Both ends of a drone pipe's visible length, on a gourd flute, need binding so that the bamboo cannot split as it takes up damp. The pipe is 13.5 mm outside, turned down to 12.3 mm at each place. The upper binding also stops the pipe in its socket: it meets the end of a brass sleeve, 13.5 mm outside and chamfered to 13 mm inside, and may be pushed home with 50 N. The lower one keeps a guide rod in its groove; the groove runs 15.9 mm up from the foot, and the rod's outer side is 6.2 mm from the pipe's axis. A neighbouring pipe's binding leaves 7.8 mm from this axis. Hands touch the part all the time. Four per instrument make 48,000 a year, and one pattern should serve everywhere.

At 48,000 a year the cheapest sound answer is a plain length of brass tube, sawn, tumbled and chrome-plated against damp hands. The tube is 13.5 mm outside with a 0.5 mm wall, so it lies flush with the pipe and matches the sleeve it stops against. Pushed home with 50 N, it bears on about 10 mm² of the sleeve's end, at 5 MPa.

The 12.5 mm bore leaves 0.2 mm for glue on the turned seat, and just passes over the guide rod, whose outer side lies on a 12.4 mm circle.

The length is 27 mm. At the foot that covers the 15.9 mm groove and grips 11 mm of whole bamboo above it. The upper end does not need so much, but one length saves a second part. The ends are square, since either may become the stop.

The part in CadQuery (millimetres):

```python
"""Drone ferrule."""

import cadquery as cq

TUBE_WALL = 0.5
d = 13.5
wall = TUBE_WALL
length = 27

result = cq.Workplane("XY").circle(d / 2).circle(d / 2 - wall).extrude(length)
```
